Five times a year we need a pointer for the right front of a drone's guard, showing where the nose is to someone standing ahead of it or beside it. It mounts on the front top rail, a 4 mm tube along x with its axis as datum, y forward. A net covers the rail up to 4.1 mm above the axis, with 0.6 mm strands crossing at x = 0 and every 9 mm. At x = 24 the guard's corner offers an M3 thread in a flat 8 mm crown, level with the net; the corner's sleeve, 6.8 mm across, covers the rail from x = 8 outward. The pointer carries nothing, but it is the first thing to touch a wall and may be lost, so long as the guard survives. It may reach 45 mm ahead of the rail.

A tongue that leans forward and up shows from the front and from the side. It is 13 mm wide and 3.5 mm thick, tilted 35°, and its tip lies 37 mm ahead of the rail's axis and up to 19.5 mm above it.

It grows from a base of 24 x 30 x 3.5 mm, with a low hump 2.5 mm high behind the root. Two forks, 6.5 mm wide, pass down through the meshes on either side of the middle strand, straddle the tube and are bonded to it.

A round tube gives little hold against twisting, and a knock on the tip twists hard. So a curved ear runs from the base to the corner, where an M3 screw through a 3.4 mm hole ties it to the crown.

Being likely to break, it should be cheap to repeat: one piece in PA12 powder, with no tooling.

The model, in FreeCAD:

```python
"""Leaning tab. A tongue that leans out from the base, and an ear that is screwed to the corner."""

import FreeCAD as App
import Part
from FreeCAD import Vector

CAGE = 300  # between rod centres
HALF = CAGE / 2
ROD_D = 4
MESH, TWINE = 9, 0.6
SOCKET_R = 3.5
SLEEVE_D, PRINTED_M3 = 4.4, 3.4  # left as printed
NET_R = SOCKET_R + TWINE
TAB_X, TAB_W, TAB_L, TAB_T, TAB_INSET = 14 * MESH, 24, 30, 3.5, 4
FORK_W, FORK_DROP = 6.5, 2
TONGUE_W, TONGUE_L, TONGUE_ANGLE, TONGUE_X, HUMP_L, HUMP_H, EAR_W = 13, 21, 35, -4.5, 14, 2.5, 10


def rounded_plate(width, length, height, radius, corner):
    """A box with its upright edges rounded."""
    box = Part.makeBox(width, length, height, corner)
    upright = [e for e in box.Edges if abs(e.Vertexes[0].Z - e.Vertexes[1].Z) > height / 2]
    return box.makeFillet(radius, upright)


def tab_base():
    """The plate that the tongue stands on; two forks reach through the net and straddle the rail."""
    plate = rounded_plate(TAB_W, TAB_L, TAB_T, 1.5, Vector(-TAB_W / 2, -TAB_INSET, NET_R))
    forks = []
    y, slot_r, slot_z = SOCKET_R - 0.1, SLEEVE_D / 2, (ROD_D - SLEEVE_D) / 2
    for way in (1, -1):
        x = way * MESH / 2 - FORK_W / 2
        outline = Part.makePolygon([
            Vector(x, slot_r, slot_z),
            Vector(x, slot_r, -FORK_DROP),
            Vector(x, y, -FORK_DROP),
            Vector(x, y, NET_R),
            Vector(x, -y, NET_R),
            Vector(x, -y, -FORK_DROP),
            Vector(x, -slot_r, -FORK_DROP),
            Vector(x, -slot_r, slot_z),
        ])
        arch = Part.Arc(
            Vector(x, -slot_r, slot_z), Vector(x, 0, slot_z + slot_r), Vector(x, slot_r, slot_z)
        ).toShape()
        profile = Part.Face(Part.Wire(outline.Edges + [arch]))
        forks.append(profile.extrude(Vector(FORK_W, 0, 0)))
    return plate.fuse(forks).removeSplitter()


def curved_strip(start, middle, end, width, height):
    """A flat strip of even width along the arc through three points."""
    circle = Part.Circle(start, middle, end)
    centre, radius = circle.Center, circle.Radius
    outer, inner = [
        [centre + (p - centre) * (r / radius) for p in (start, middle, end)]
        for r in (radius + width / 2, radius - width / 2)
    ]
    wire = Part.Wire([
        Part.Arc(*outer).toShape(),
        Part.LineSegment(outer[2], inner[2]).toShape(),
        Part.Arc(inner[2], inner[1], inner[0]).toShape(),
        Part.LineSegment(inner[0], outer[0]).toShape(),
    ])
    return Part.Face(wire).extrude(Vector(0, 0, height))


base = tab_base()
root, ear = TAB_L - TAB_INSET - 4, HALF - TAB_X

hump = rounded_plate(
    TAB_W - 4, HUMP_L, HUMP_H, 2, Vector(-(TAB_W - 4) / 2, root - HUMP_L, NET_R + TAB_T)
)
hump_top = NET_R + TAB_T + HUMP_H
hump = hump.makeChamfer(1.5, [e for e in hump.Edges if abs(e.CenterOfMass.z - hump_top) < 0.01])

tongue = Part.makeBox(TONGUE_W, TONGUE_L, TAB_T)
tongue.Placement = App.Placement(
    Vector(TONGUE_X - TONGUE_W / 2, root - 2, NET_R + 0.5),
    App.Rotation(Vector(1, 0, 0), TONGUE_ANGLE),
)

arm = curved_strip(
    Vector(TAB_W / 2 - 3, EAR_W / 2 + 2, NET_R),
    Vector(ear - 6, EAR_W / 2, NET_R),
    Vector(ear, 0, NET_R),
    EAR_W - 1,
    TAB_T,
)
eye = Part.makeCylinder(EAR_W / 2, TAB_T, Vector(ear, 0, NET_R))
hole = Part.makeCylinder(PRINTED_M3 / 2, TAB_T + 2, Vector(ear, 0, NET_R - 1))

tab = base.fuse([hump, tongue, arm, eye]).removeSplitter()
result = tab.cut(hole)
Part.show(result)
```
